- Stiffens the side wall of a sheet-steel machine hood along the upper or lower edge of a door opening.
- Wall: 1.5 mm sheet. The opening is 296 mm wide, and about 100 mm of wall remains above it.
- Datum: the opening's rear edge. The hood's back wall has its inner face 50.5 mm behind it, and the front wall 356.5 mm ahead. The front wall is rolled, so its position varies by some tenths.
- The rail is welded to the wall's inside, flush with the opening's edge, and meets the back wall. Upright bars of the same frame butt against it at both sides of the opening.
- Load: a person pushes with 100 N on the middle of the edge, square to the wall. No lasting bend.
- Two at each of two doors: 600 a year.

A 100 mm strip of the wall has a stiffness of only 29 mm⁴, so a hand would buckle it. Flat bar of 12.7 x 3.175 mm, set on edge, adds 542 mm⁴ where it counts, square to the wall. Taken as a bare beam over the 296 mm opening, it bends 0.5 mm under 100 N, at 100 x 296 / 4 / 85 = 87 MPa. S235 yields at 235.

The bar is stock, sawn to 406 mm and welded in, with no other work. It runs past the opening to the back wall, so the corner of the hood carries its end.

At the front it stops 1 mm short of the wall. A bar cut to the full length would jam, or push the rolled front out of shape. All four rails are alike.

The part in build123d (millimetres):

```python
"""Side door rail."""

from math import radians, sin, tan
from build123d import *

def pair(half, middle=0):
    return middle - half, middle + half


def oblong(x0, x1, y0, y1, r=0):
    return [(x0, y0, r), (x1, y0, r), (x1, y1, r), (x0, y1, r)]


GA16 = 1.52
HOOD_D = 410
SIDE_DOOR_Y = 358
FRAME_W = 12.7
FRAME_T = 3.175


def contour(corners):
    """A closed wire through corners (x, y) or (x, y, radius)."""
    spots, runs = [Vector(*c[:2]) for c in corners], []
    for k, (corner, at) in enumerate(zip(corners, spots)):
        if len(corner) > 2 and corner[2]:
            back, on = (spots[k - 1] - at).normalized(), (spots[(k + 1) % len(spots)] - at).normalized()
            half, r = radians(back.get_angle(on)) / 2, corner[2]
            runs.append([at + back * (r / tan(half)), at + (back + on).normalized() * (r / sin(half) - r), at + on * (r / tan(half))])
        else:
            runs.append([at])
    edges = []
    for run, after in zip(runs, runs[1:] + runs[:1]):
        if len(run) == 3:
            edges.append(Edge.make_three_point_arc(*run))
        if (after[0] - run[-1]).length > 1e-6:
            edges.append(Edge.make_line(run[-1], after[0]))
    return Wire(edges)


def prism(corners, start, end, along="z", voids=(), mode=Mode.ADD):
    """Sketches an outline in (y, z), (x, z) or (x, y), and extrudes it along the third axis."""
    plane = {"x": Plane.YZ.offset(min(start, end)), "y": Plane.XZ.offset(-max(start, end)), "z": Plane.XY.offset(min(start, end))}[along]
    sketch = plane.location * Face(contour(corners), [contour(v) for v in voids])
    extrude(sketch, amount=abs(end - start), dir=plane.z_dir, mode=mode)


def block(xs, ys, zs, r=0, mode=Mode.ADD):
    """A box between these limits, its edges along z rounded by r."""
    prism(oblong(*xs, *ys, r), *zs, mode=mode)


ends = (SIDE_DOOR_Y + GA16 - HOOD_D, SIDE_DOOR_Y - GA16 - 1)

with BuildPart() as bar:
    block(ends, pair(FRAME_T / 2), (-GA16 - FRAME_W, -GA16))

result = bar.part
```
